- Shuts the end of a battery vessel that no cable enters; 20 MPa outside, two a year.
- The aluminium tube is 200 mm outside, with a seal bore of 170 mm H7, 24 mm deep. Its end face has six M6 threads on a 185 mm circle and a 6 mm dowel at the top.
- Inside, two 12 mm steel pins at 62 mm either side of the axis, on the level centre line, are seated 20 mm deep. They hold up the far end of a tray with 6.4 kg of batteries.
- A zinc anode with an M8 stud, 10 mm long, protects the vessel from the outside.
- The crew removes the cap with hex keys only.

With no ports to allow for, thickness follows from bending alone. A 20 mm flange and a 22 mm spigot make 42 mm, and the stress at the centre is 1.25 × 20 × (92.5/42)² = 121 MPa. Beside the anode's thread this can double, to about the 240 MPa at which 6061-T6 yields, so a pressure test comes first. The alloy matches the tube in sea water. The cap is turned, then drilled.

The pins' holes go 22 mm into the inner face, which is the side in tension. They lie 62 mm out, where the stress has fallen to about 90 MPa, and 20 mm of metal remains behind them. The anode's thread is blind too, so nothing passes through the pressure wall.

Two grooves, 3.5 mm wide and 2.3 mm deep, take 3 mm O-rings at 20% squeeze. The spigot is 0.2 mm smaller than its bore. Two M6 threads between the screw holes let the cap's own screws, 30 mm long, push it out by 10 mm. That frees the outer ring; the inner one still grips, and the crew pulls the cap off by hand.

CAD program (FreeCAD, mm):

```python
"""Blind cap."""

import FreeCAD as App
import Part
from FreeCAD import Vector
from math import cos, radians, sin

PITCH = {8: 1.25}
CLEAR = {6: 6.6}
THREAD_DEPTH = dict(anode=13)  # of the blind holes
SPIGOT_PLAY = 0.2
DOWEL_FLOOR = 2
SPIGOT = 22
SEAL_STEP = 3
BATTERY = dict(d=200, wall=18, flange=20, screw=6, screws=6)
GROOVES = (-7, -15)
GROOVE_W = 3.5
CORD = 3
SQUEEZE = 0.2
CAP_DOWEL_HOLE = 6.1
TRAY = dict(guides=[(-62, 0), (62, 0)], guide=(12, 45))
GUIDE_DEPTH = 20
UP, DOWN = Vector(0, 0, 1), Vector(0, 0, -1)


def section_of(corners):
    """The half section (r, z) of a turned piece."""
    points = [Vector(r, 0, z) for r, z in corners]
    return Part.Face(Part.makePolygon(points + points[:1]))


def circle_of(pcd, count, start=0):
    return [(pcd / 2 * cos(radians(start + 360 * k / count)), pcd / 2 * sin(radians(start + 360 * k / count))) for k in range(count)]


def tapped(d, depth, point, way):
    """A blind thread, over a core hole three pitches deeper."""
    core = Part.makeCylinder((d - PITCH[d]) / 2, depth + 3 * PITCH[d], point, way)
    return Part.makeCylinder(d / 2, depth, point, way).fuse(core)


def seal_bore(vessel):
    return vessel["d"] / 2 - vessel["wall"] + SEAL_STEP


def groove_root(vessel):
    return seal_bore(vessel) - CORD * (1 - SQUEEZE)


def cap_screws(vessel):
    return circle_of(vessel["d"] / 2 + seal_bore(vessel), vessel["screws"])


def jack_holes(vessel):
    """Two M6 threads in a cap's flange: two of its screws, turned into them, push it 10 mm out of the tube."""
    return circle_of(vessel["d"] / 2 + seal_bore(vessel), 2, 180 / vessel["screws"])


def cap_dowel(vessel):
    """At the top of each end, so that a cap goes on one way only."""
    return 0, (vessel["d"] / 2 + seal_bore(vessel)) / 2


def cap_section(vessel):
    r, spigot, root, half = vessel["d"] / 2, seal_bore(vessel) - SPIGOT_PLAY / 2, groove_root(vessel), GROOVE_W / 2
    flange = vessel["flange"]
    grooves = [corner for z in GROOVES for corner in ((spigot, z + half), (root, z + half), (root, z - half), (spigot, z - half))]
    return [(0, flange), (r - 2, flange), (r, flange - 2), (r, 0.5), (r - 0.5, 0), (spigot, 0), *grooves,
            (spigot, -SPIGOT + 1), (spigot - 1, -SPIGOT), (0, -SPIGOT)]


def cap(vessel, pins):
    """Pins are (diameter, depth, points) in the inner face."""
    lid = section_of(cap_section(vessel)).revolve(Vector(0, 0, 0), UP, 360)

    def through(radius, points):
        return [Part.makeCylinder(radius, vessel["flange"] + SPIGOT + 2, Vector(x, y, -SPIGOT - 1), UP) for x, y in points]

    holes = through(CLEAR[vessel["screw"]] / 2, cap_screws(vessel))
    holes += through(vessel["screw"] / 2, jack_holes(vessel))
    holes += through(CAP_DOWEL_HOLE / 2, [cap_dowel(vessel)])
    holes.append(tapped(8, THREAD_DEPTH["anode"], Vector(0, 0, vessel["flange"]), DOWN))
    holes += [Part.makeCylinder(pins[0] / 2, pins[1] + DOWEL_FLOOR, Vector(x, y, -SPIGOT), UP) for x, y in pins[2]]
    return lid.cut(holes)


result = cap(BATTERY, pins=(TRAY["guide"][0], GUIDE_DEPTH, TRAY["guides"]))
Part.show(result)
```
